This is the outer side wall of a removable cover over the electrics of a warehouse robot, 200 a year. Measured forward from the cover's rear face and up from the floor, it spans 0 to 417 mm and starts at 260 mm; its upper edge follows a welded-on back and top panel, 700 mm high at the rear with a 35 mm outside radius and falling 9.4 degrees toward the front. At 417 mm stands a bulkhead, up to 576 mm high, whose foot and bolt heads reach up to 280 mm. Two M6 screws come through it from the front, 19 mm inside the cover's outer face, at 330 and 560 mm. A mains inlet with a 50 x 24 mm flange sits behind the wall at 240 mm, 365 mm up, and must be usable with the cover on. Hands touch the edges.

The wall carries only itself and the odd knee, so 1.5 mm DC01 is enough, laser cut and bent once.

The screws arrive from the front, through the bulkhead, so the wall needs a face that lies flat on it. I bend the front edge inward by 90 degrees into a flange 33 mm wide, with two 8.75 mm holes for M6 clinch nuts; 1.5 mm sheet is too thin for a thread. The flange runs from 292 to 580 mm: further down it would meet the bulkhead's foot, and above it there is nothing to bear on. Small notches at both ends let the bend start cleanly.

The inlet gets a 54 x 30 mm window with 5 mm corners, 2 mm clear of the flange at each end and 3 mm above and below. The inlet stays on the chassis, and the cover lifts off without a wire being undone. The outline and window edges are broken by 0.3 mm.

The part in FreeCAD (millimetres):

```python
"""Right housing side. x = 0 lies 120 mm forward of the cover's rear face, and +x points to the rear;
y = 0 is the wall's outer face, with the cover's inside at -y; z is the height above the floor."""

import math
import FreeCAD as App
import Part
from FreeCAD import Vector

CLINCH = {4: (5.4, 7.9, 2), 6: (8.75, 11, 4)}  # a clinch nut's hole, outside and height
EDGE_BREAK = 0.3  # of cut edges that a hand meets


def grid(xs, ys):
    return [(x, y) for x in xs for y in ys]


def pair(half, middle=0):
    return middle - half, middle + half


HALF_WIDTH, REAR_X, NOSE_X = 335, 120, -450  # half the robot's width, the cover's rear face, and the centre of the robot's round front, to whose tip the top slopes
PLATE_T = 8
DECK_Z = 260
DECK_TOP = DECK_Z + PLATE_T
COVER_T, SEAM_X, SEAM_GAP = 1.5, -298, 1
REAR_TOP, NOSE_TOP, SHOULDER_R = 700, 550, 35
SLOPE = math.atan2(REAR_TOP - NOSE_TOP, REAR_X - NOSE_X + HALF_WIDTH)
CHEEK_Z = 580
HOUSING_SCREWS = grid(pair(316), (330, 560))
BULKHEAD_X = SEAM_X + SEAM_GAP
INLET_AT = (-120, 365)
INLET_WINDOW = (54, 30)


def top_z(x):
    """Height of the covers' sloping top."""
    return REAR_TOP - (REAR_X - x) * math.tan(SLOPE)


def flange(x, low, high, length, thickness, radius):
    """A bend and the flat wall beyond it."""
    outer = radius + thickness
    c = math.sqrt(0.5)
    start, end = Vector(x, 0, low), Vector(x - outer, -outer, low)
    tip = Vector(x - outer, -outer - length, low)
    inner_tip = tip + Vector(thickness, 0, 0)
    inner_end = end + Vector(thickness, 0, 0)
    inner_start = start - Vector(0, thickness, 0)
    profile = Part.Wire([
        Part.Arc(start, Vector(x - outer * c, -outer + outer * c, low), end).toShape(),
        Part.LineSegment(end, tip).toShape(),
        Part.LineSegment(tip, inner_tip).toShape(),
        Part.LineSegment(inner_tip, inner_end).toShape(),
        Part.Arc(inner_end, Vector(x - radius * c, -outer + radius * c, low), inner_start).toShape(),
        Part.LineSegment(inner_start, start).toShape(),
    ])
    return Part.Face(profile).extrude(Vector(0, 0, high - low))


front = BULKHEAD_X + 2 * COVER_T
low, high = DECK_TOP + 24, CHEEK_Z
flange_length = 30

corners = [(BULKHEAD_X, DECK_Z), (REAR_X, DECK_Z), (REAR_X, REAR_TOP), (BULKHEAD_X, top_z(BULKHEAD_X)), (BULKHEAD_X, high + 2), (front + 2, high + 2),
           (front + 2, high), (front, high), (front, low), (front + 2, low), (front + 2, low - 2), (BULKHEAD_X, low - 2)]
points = [Vector(x, 0, z) for x, z in corners]
panel = Part.Face(Part.makePolygon(points + points[:1])).extrude(Vector(0, -COVER_T, 0))
shoulder = [e for e in panel.Edges
            if abs(e.CenterOfMass.x - REAR_X) < 0.01 and abs(e.CenterOfMass.z - REAR_TOP) < 0.01]
panel = panel.makeFillet(SHOULDER_R, shoulder)

panel = panel.fuse(flange(front, low, high, flange_length, COVER_T, COVER_T)).removeSplitter()

for y, z in HOUSING_SCREWS:
    if y > 0:
        panel = panel.cut(Part.makeCylinder(CLINCH[6][0] / 2, 6, Vector(BULKHEAD_X - 3, y - HALF_WIDTH, z), Vector(1, 0, 0)))

window = Part.makeBox(INLET_WINDOW[0], 40, INLET_WINDOW[1],
                      Vector(INLET_AT[0] - INLET_WINDOW[0] / 2, -20, INLET_AT[1] - INLET_WINDOW[1] / 2))
window = window.makeFillet(5, [e for e in window.Edges if e.BoundBox.YLength > 39])
panel = panel.cut(window)

# Sheet that is too large for the tumbler is brushed: its outline and windows lose their edge on both sides.
# The edges across the thickness, the round holes and the smooth joints of the bend stay as they are.
cut_edges = []
for e in panel.Edges:
    across = abs(e.Length - COVER_T) < 0.05
    closed = len(e.Vertexes) < 2
    joint = abs(e.Length - (high - low)) < 0.01 and e.CenterOfMass.y > -flange_length
    if not (across or closed or joint):
        cut_edges.append(e)
panel = panel.makeChamfer(EDGE_BREAK, cut_edges)

result = panel
Part.show(result)
```
